The contacts of a 400 V, 125 A plug need an insulator that locates them and keeps them apart. Distances run back from its front face.

Five contacts stand evenly on a 42.5 mm circle: four 10 mm pins and a 12 mm one at 0°. Behind 3.5 mm each becomes a 20 mm barrel, 49.5 mm long. In the centre is a 6 mm pin with an 8 mm barrel. Two M8 screws enter each outer barrel radially, 33 and 45 mm back; the contacts load from behind with their screws already started.

The housing has a 66.4 mm opening with a ledge at 3.5 mm, out to 73 mm, and three 8 mm bosses on a 66 mm circle at 36°, 180° and 324°. A cover presses from behind with 22.6 mm round collars, from 50.4 to 53.4 mm back.

Each main pin may be pulled forward with 80 N, or pushed back with 80 N against the cover. Creepage between poles must be 6.3 mm. We build 20,000 plugs a year.

Glass-filled, flame-retardant polyamide gives a stiff insulator, and injection moulding forms all the tubes at once.

A 3.5 mm disc fills the housing's opening, and a rim behind it bears on the ledge. Barrel shoulders pull on the disc, so 400 N from five pins goes straight to the housing. A push back goes to the cover, not to the carrier. Slots round the three unevenly spaced bosses stop rotation and allow one position only.

Barrels of 20 mm on a 25 mm pitch leave 5 mm between them. Each gets its own tube, whose wall tapers from 2.2 mm at the disc to 1.2 mm at the end, and webs join the neighbours. Beyond the tubes' ends, 1.8 mm barriers run on into the 2.4 mm gaps between the cover's collars. They lengthen the surface path at the joint to an estimated 7 mm.

Slots at least 8.6 mm wide clear the M8 screws. They are open to the rear, so contacts slide in with screws fitted, and the mould needs no side cores. Draft is 0.6°.

The model, in FreeCAD:

```python
"""Contact carrier. A disc with an insulating tube for each contact.

z runs forwards from the plug's cable entry; the carrier's front face is at z = 215.
"""

from math import cos, radians, tan

import FreeCAD as App
import Part
from FreeCAD import Vector

LENGTH = 290
WALL = 3.5
DRAFT = 0.6
PLAY = 0.2
SHROUD_L = 75
POLES, PIN_CIRCLE_R = 5, 42.5 / 2
PHASE_D = 10
EARTH_D = 12
PILOT_D = 6
FLOOR = LENGTH - SHROUD_L
SEAT = FLOOR - WALL  # carrier and barrels bear on this plane
SEAT_R = 36.5
SCREW_CIRCLE_R, SCREW_ANGLES = 33, (36, 180, 324)  # uneven, so the carrier fits one way
BOSS_D = 8
BARREL_D = 20
BARREL_END = 162
FLATS_L = 3
CLAMP_D = 8
CLAMP_Z = (170, 182)
PILOT_BARREL_D = 8
DISC_R = 33
TUBE_WALL = 2.2
BARRIER_W, BARRIER_T = 11, 1.8  # 7 mm of creepage across the joint with the cover
COVER_T = 3
CARRIER_R = SEAT_R - 0.7
COVER_FRONT = BARREL_END - 2 * PLAY
TUBE_END = COVER_FRONT + FLATS_L
X, Z = Vector(1, 0, 0), Vector(0, 0, 1)


def polar(radius, angle):
    """A placement on a circle about the z axis, with its x axis pointing outwards."""
    turn = App.Rotation(Z, angle)
    return App.Placement(turn.multVec(Vector(radius, 0, 0)), turn)


POLE_PLACES = [polar(PIN_CIRCLE_R, 360 / POLES * k) for k in range(POLES)]  # earth, L1, L2, L3, N
CENTRE = [App.Placement()]


def draft(height):
    return height * tan(radians(DRAFT))


def discs(d, z, height, places):
    """Drafted discs of diameter d at z, narrowing towards z + height."""
    length = abs(height)
    disc = Part.makeCone(d / 2, d / 2 - draft(length), length, Vector(0, 0, z), Vector(0, 0, height))
    disc = disc.rotated(Vector(), Z, 90 + 180 / POLES)  # the seam of a tube lies inside a web
    return [disc.transformed(place.toMatrix()) for place in places]


def web(width, thickness, height):
    """A drafted block that hangs from the seat."""
    a, b, s = width / 2, thickness / 2, draft(height)
    block = Part.makeWedge(-a, 0, -b, s - b, s - a, a, height, b, b - s, a - s)
    return block.transformed(App.Placement(Vector(0, 0, SEAT), App.Rotation(X, -90)).toMatrix())


def slot(r, z):
    """The outline of a screw boss's slot, open to the rim."""
    x1, x2 = SCREW_CIRCLE_R, SCREW_CIRCLE_R + BOSS_D
    return Part.Wire([
        Part.Arc(Vector(x1, r, z), Vector(x1 - r, 0, z), Vector(x1, -r, z)).toShape(),
        Part.LineSegment(Vector(x1, -r, z), Vector(x2, -r, z)).toShape(),
        Part.Arc(Vector(x2, -r, z), Vector(x2 + r, 0, z), Vector(x2, r, z)).toShape(),
        Part.LineSegment(Vector(x2, r, z), Vector(x1, r, z)).toShape(),
    ])


depth, rim = SEAT - TUBE_END, CARRIER_R
profile = [(0, FLOOR), (DISC_R, FLOOR), (DISC_R + draft(WALL), SEAT), (rim, SEAT), (rim - draft(COVER_T), SEAT - COVER_T),
           (DISC_R - 2, SEAT - COVER_T), (DISC_R - 3, SEAT), (0, SEAT), (0, FLOOR)]
carrier = Part.Face(Part.makePolygon([Vector(r, 0, z) for r, z in profile])).revolve(Vector(), Z, 360)
carrier = carrier.rotated(Vector(), Z, SCREW_ANGLES[0])  # the seam falls in a screw slot

added, removed = [], []
# Webs join neighbouring tubes, and run on as barriers between the cover's sockets
for thickness, end in ((3 * TUBE_WALL, TUBE_END), (BARRIER_T + 2 * draft(depth), BARREL_END)):
    block = web(BARRIER_W + 2 * draft(depth), thickness, SEAT - end)
    for k in range(POLES):
        place = polar(PIN_CIRCLE_R * cos(radians(180 / POLES)), 180 / POLES + 360 / POLES * k)
        added.append(block.transformed(place.toMatrix()))
for barrel, places in ((BARREL_D, POLE_PLACES), (PILOT_BARREL_D, CENTRE)):
    added += discs(barrel + 2 * (PLAY + TUBE_WALL), SEAT, -depth, places)
    removed += discs(barrel + 2 * (PLAY + draft(depth)), TUBE_END, depth, places)
for pin_d, places in ((EARTH_D, POLE_PLACES[:1]), (PHASE_D, POLE_PLACES[1:]), (PILOT_D, CENTRE)):
    removed += discs(pin_d + 2 * PLAY, SEAT, WALL, places)

half = CLAMP_D / 2 + 0.3
top = CLAMP_Z[1] + half + PLAY
corners = [(half + 0.3, TUBE_END), (half, top), (-half, top), (-half - 0.3, TUBE_END), (half + 0.3, TUBE_END)]
window = Part.Face(Part.makePolygon([Vector(0, y, z) for y, z in corners])).extrude(Vector(BARREL_D, 0, 0))
window = window.makeFillet(4, [e for e in window.Edges
                               if abs(e.CenterOfMass.x - BARREL_D / 2) < 0.01 and e.CenterOfMass.z > CLAMP_Z[1]])
removed += [window.transformed(place.toMatrix()) for place in POLE_PLACES]

slot_r, slot_depth = (BOSS_D + 3 * PLAY) / 2, WALL + COVER_T
screw_slot = Part.makeLoft([slot(slot_r, FLOOR), slot(slot_r - draft(slot_depth), FLOOR - slot_depth)], True, True)
removed += [screw_slot.rotated(Vector(), Z, angle) for angle in SCREW_ANGLES]

result = carrier.multiFuse(added).cut(removed).removeSplitter()
Part.show(result)
```
